A steering rack, two rail carriages and a pushrod must move as one in a polar rover. Take heights from the common top face of rack and carriages, and distances across from the rack pinion's axis. The carriages stand 62 mm each side of the middle, 97 mm across, each with M6 threads 50 × 35 mm apart. The rack has six M8 threads in a row 28 mm apart, 46 mm across. The pushrod's ball eye, 21 mm wide with a 16 mm bore and 42 mm across outside, sits in the middle, 85 mm across and 49 mm up. Its rod swings between 5° and 55° to the rail and pushes or pulls with 21 kN at most, at up to 30°. A cover ends at 34.5 mm across, and a flange roofs the space at 127 mm. Four are made a year, for −40 °C.

A rod on one side of a single lug would twist the eye's pin, so the eye stands between two lugs, in double shear. The bracket is milled from a block of 6061 from both sides.

Its base is 192 × 87 × 18 mm and lies on the carriages and the rack at once. It runs from 36 to 123 mm across, which clears the cover by 1.5 mm and the flange by 4.

The lugs are 40 mm wide and 21.2 mm apart. A 16 mm shoulder screw passes the inner lug, 10 mm thick, and goes 8.8 mm into the outer one before its M12 thread begins. The outer lug is 27.4 mm thick to hold that thread.

At 21 kN and 30° each lug takes about 9.1 kN along the rail, 31 mm above the base. Bending and pull together come to some 120 MPa at the foot of the 10 mm lug, under half of yield.

CAD program (FreeCAD, mm):

```python
"""Slide bracket. X runs along the rail from the middle, Y across from the rack pinion's axis, and Z up from 40 mm below the common top face of rack and carriages."""

import FreeCAD as App
import Part
from FreeCAD import Vector

WEB_X = 219
WEB_T = 15
WEB_FACE = WEB_X + WEB_T
RAIL_OFFSET = 97
EYE_OFFSET = 85
CLEVIS_GAP, CLEVIS_LUG, CLEVIS_REACH = 21.2, 10, 20  # room for a rod end's ball, the lug under the screw's head, and metal round the screw
RAIL_H = 40
BED_DEPTH = 1
BED_X = WEB_FACE - BED_DEPTH
CARRIAGES = (-62, 62)
CARRIAGE_PITCH = (50, 35)
BRACKET_T = 18
RACK_M = 3
RACK_PINION = 20
RACK_SCREWS = [(28 * k - 70, 46) for k in range(6)]
RACK_R = RACK_M * RACK_PINION / 2
ROD_X = 322
CLEAR = {3: 3.4, 4: 4.5, 5: 5.5, 6: 6.6, 8: 9, 10: 11, 12: 13.5}
SHOULDER_D, SHOULDER_L, SHOULDER_THREAD = 16, 40, 12
Y = Vector(0, 1, 0)


def grid_of(dx, dy):
    return [(sx * dx / 2, sy * dy / 2) for sx in (-1, 1) for sy in (-1, 1)]


def rounded_block(x0, x1, y0, y1, height, r):
    """A block standing on the rail's height, with its upright edges rounded."""
    block = Part.makeBox(x1 - x0, y1 - y0, height, Vector(x0, y0, RAIL_H))
    upright = [e for e in block.Edges if e.BoundBox.ZLength > height / 2]
    return block.makeFillet(r, upright)


CLEVIS_HEAD = CLEVIS_GAP / 2 + CLEVIS_LUG  # from a rod's eye to the head of its shoulder screw


def shoulder_hole(point):
    """Reamed from the point along Y through one lug of a clevis and a little way into the other, and tapped beyond."""
    reamed = Part.makeCylinder(SHOULDER_D / 2, SHOULDER_L, point, Y)
    tapped = Part.makeCylinder(SHOULDER_THREAD / 2, 2 * SHOULDER_L, point, Y)
    return reamed.fuse(tapped)


def carriage_screws(middles=(0,)):
    return [(middle + x, RAIL_OFFSET + y) for middle in middles for x, y in grid_of(*CARRIAGE_PITCH)]


def screw_hole(x, y, d):
    """A clearance hole right through the plate."""
    return Part.makeCylinder(d / 2, BRACKET_T + 2, Vector(x, y, RAIL_H - 1))


def make_slide_bracket():
    eye, near, far, long = ROD_X - BED_X, RACK_R + 6, RAIL_OFFSET + 26, CARRIAGES[1] + 34
    plate = rounded_block(-long, long, near, far, BRACKET_T, 5)
    lugs = [
        rounded_block(-CLEVIS_REACH, CLEVIS_REACH, low, high, eye + CLEVIS_REACH - RAIL_H, 2)
        for low, high in ((EYE_OFFSET - CLEVIS_HEAD, EYE_OFFSET - CLEVIS_GAP / 2), (EYE_OFFSET + CLEVIS_GAP / 2, far))
    ]
    bracket = plate.multiFuse(lugs).removeSplitter()
    bracket = bracket.cut(shoulder_hole(Vector(0, EYE_OFFSET - CLEVIS_HEAD, eye)))
    for x, y in carriage_screws(CARRIAGES):
        bracket = bracket.cut(screw_hole(x, y, CLEAR[6]))
    for x, y in RACK_SCREWS:
        bracket = bracket.cut(screw_hole(x, y, CLEAR[8]))
    return bracket.removeSplitter()


result = make_slide_bracket()
Part.show(result)
```
